We need 3,600,000 small hinge pins a year for the legs of a walking toy. Each joins two plastic cheeks, 1.9 mm thick and 10.2 mm apart with 2.0 mm holes, and a greased plastic link between them turns on it through a bore of 2.2 or 2.3 mm; the pin goes in from one side by press, must not work loose, may stand out 1.5 mm on that side and not at all on the other. At worst a held leg puts 22 N on the middle of the pin, and some pin ends stay in sight.

At 3.6 million a year, cold heading beats turning: wire is cut and upset with hardly any waste. C10C steel heads easily, and nickel plating keeps the visible ends bright.

The shank is 2.03 mm, so it presses into the 2.0 mm holes and still turns freely in the link. It is 14 mm long, which equals 1.9 + 10.2 + 1.9, and ends flush with the far cheek. The last 0.5 mm tapers to about 1.4 mm, which finds the link's bore and the second hole.

A plain shank would not surely stay put: a hole moulded 0.03 mm too wide leaves it no grip, and the plastic relaxes with time. So the pin has a straight knurl, rolled to 2.15 mm across, from 0.3 to 1.7 mm under the head; there it bites into the first cheek and stays clear of the link. Even in a hole of 2.03 mm its ridges bite 0.06 mm deep on each side, and the 24 grooves between them take up part of the plastic that they push aside.

A head 3 mm across and 0.6 mm high stops the press at the right depth and stays within the 1.5 mm allowed. Its rim is bevelled.

With 22 N in the middle of the 10.2 mm span, the moment is 22 x 10.2/4 = 56 N mm. On a 2.03 mm round that is about 68 MPa, low for this steel.

The model, in CadQuery:

```python
"""Pivot pin."""

import cadquery as cq

PLAY = 0.2  # between mouldings
LINK_W = 9.8
CHEEK_T = 1.9
FORK_HALF = LINK_W / 2 + PLAY + CHEEK_T
PIN_D = 2
PIN_L = 2 * FORK_HALF
PIN_HEAD_D = 3
PIN_HEAD_H = 0.6
PIN_GRIP = 0.03
KNURL_D = 2.15  # across its ridges, which bite into the first cheek
KNURL_START, KNURL_END = 0.3, 1.7  # under the head; it ends inside the cheek, clear of the link
KNURL_GROOVES, KNURL_DEEP = 24, 0.12


def pin_profile(d, length, head_d, head_h):
    """A headed pin, with a lead-in at its tip."""
    r, head, edge = d / 2, head_d / 2, d / 10
    return [(0, -length), (r - 0.3, -length), (r, 0.5 - length), (r, 0), (head, 0), (head, head_h - edge), (head - edge, head_h), (0, head_h)]


PIN_PROFILE = pin_profile(PIN_D + PIN_GRIP, PIN_L, PIN_HEAD_D, PIN_HEAD_H)

pin = cq.Workplane("XZ").polyline(PIN_PROFILE).close().revolve(360, (0, 0, 0), (0, 1, 0))
knurl = cq.Workplane("XY").workplane(offset=-KNURL_END).circle(KNURL_D / 2).extrude(KNURL_END - KNURL_START)

# 90 degree grooves leave the ridges of the knurl
groove = (
    cq.Workplane("XY")
    .polyline([(0.01, -KNURL_DEEP - 0.01), (0.01, KNURL_DEEP + 0.01), (-KNURL_DEEP, 0)])
    .close()
    .extrude(KNURL_END - KNURL_START)
    .val()
)
grooves = (
    cq.Workplane("XY")
    .workplane(offset=-KNURL_END)
    .polarArray(KNURL_D / 2, 0, 360, KNURL_GROOVES)
    .eachpoint(lambda loc: groove.moved(loc))
)

result = pin.union(knurl).cut(grooves)
```
